A long roller chain joins the two axles on one side of a rover, and an idler sprocket presses on its upper run. This is the fixed pin that the idler turns on.

- The idler has its own ball bearing: bore 16 mm, inner ring 18.3 mm wide and 24 mm across. That ring must not turn or wander endwise.
- The chain's middle runs 22.4 mm from the inner face of the hull's side wall.
- The wall is 4 mm thick, with an upright slot 11 mm wide and 49 mm long. The pin may be set anywhere along it.
- It is fixed and adjusted from outside only, by an M10 screw that reaches 15 mm past the wall's inner face.
- Chain load on the idler: up to 2.1 kN, at the slot's lower end.
- Greasy, sometimes damp. 100 a year.

The pin has to hold by friction anywhere along the slot, so it gets a broad foot, 40 mm across, that bridges the 11 mm opening. An M10 at 40 N m clamps with about 20 kN. At a friction of 0.15, clean and dry, that holds 3 kN against the chain's 2.1 kN. But the chain's grease gets under the foot, and nobody can wipe it off from outside. At a greasy 0.1 the same clamp holds only 2 kN, 0.1 kN too little, and the pin can creep up the slot and slacken the chain. So I ask the designer of the screw and its washer for an M10x30 of class 10.9, on a hardened washer 28 mm across and 4 mm thick, tightened to 60 N m: that clamps with about 30 kN and holds 3 kN even when greasy. The washer, the slot's outside cover and the wall take 4 mm each, so the screw reaches 18 mm into the pin, which has 20 mm of thread. A 25 mm screw would reach only 13 mm on this washer, 2 mm short of the brief.

The foot is 13.25 mm long, which puts the middle of the bearing 22.4 mm from the wall. Its end is also the shoulder for the bearing's ring. The journal is 15.97 mm, and a groove just past the ring takes a circlip.

The M10 thread is 20 mm deep and so runs about 7 mm into the journal. There the section is a tube, 16 mm outside and 10 mm inside. 2.1 kN at 9.15 mm bends it to about 57 MPa, so the thread does no harm.

I turn it from 303 stainless bar, which cuts freely and needs no plating on the journal.

The model, in CadQuery:

```python
"""Idler pin. z = 0 is clamped to the side wall."""

import cadquery as cq

HULL_X = 263
WALL_T = 4
INSIDE_X = HULL_X - WALL_T
BEARING = (25, 52, 15)  # 6205-2RS
INNER_BEARING_X = 161
SLIDE_FIT = 0.03
LOOSE_COLLAR = (44, 7)
SIDE_CHAIN_TOOTH_W = 7.2  # ISO 606 08B-1
DRIVE_SPROCKET_L = 50
DRIVE_SPROCKET_X = INNER_BEARING_X + BEARING[2] + LOOSE_COLLAR[1]
SPROCKET_X = DRIVE_SPROCKET_X + DRIVE_SPROCKET_L
SIDE_CHAIN_X = SPROCKET_X + SIDE_CHAIN_TOOTH_W / 2
IDLER_RING = (16, 24, 18.3)
IDLER_FOOT_D = 40
IDLER_FOOT_L = INSIDE_X - SIDE_CHAIN_X - IDLER_RING[2] / 2
IDLER_CLIP, IDLER_GROOVE = (15.2, 1.1), IDLER_FOOT_L + IDLER_RING[2] + 0.1  # DIN 471 groove, and its height
IDLER_HOLE = (20, 24)  # M10: tapped, drilled; for an M10x30 of class 10.9 at 60 N m, on a hardened washer 28 x 4
LEAD_IN = 0.5

pin, groove, (tapped, drilled) = (IDLER_RING[0] - SLIDE_FIT) / 2, IDLER_GROOVE, IDLER_HOLE
end = groove + IDLER_CLIP[1] + 3

clip_groove = (
    cq.Workplane("XY", origin=(0, 0, groove))
    .circle(pin + 1)
    .circle(IDLER_CLIP[0] / 2)
    .extrude(IDLER_CLIP[1])
)
screw_hole = (
    cq.Workplane("XZ")
    .polyline([(0, 0), (10 / 2, 0), (10 / 2, tapped), (8.5 / 2, tapped), (8.5 / 2, drilled), (0, drilled + 1.5)])
    .close()
    .revolve(360, (0, 0, 0), (0, 1, 0))
)

idler_pin = (
    cq.Workplane("XY")
    .circle(IDLER_FOOT_D / 2)
    .extrude(IDLER_FOOT_L)
    .edges("%CIRCLE")
    .chamfer(LEAD_IN)
    .faces(">Z")
    .workplane(origin=(0, 0, 0))
    .circle(pin)
    .extrude(end - IDLER_FOOT_L)
    .faces(">Z")
    .edges()
    .chamfer(LEAD_IN)
    .cut(clip_groove)
    .cut(screw_hole)
)

result = idler_pin
```
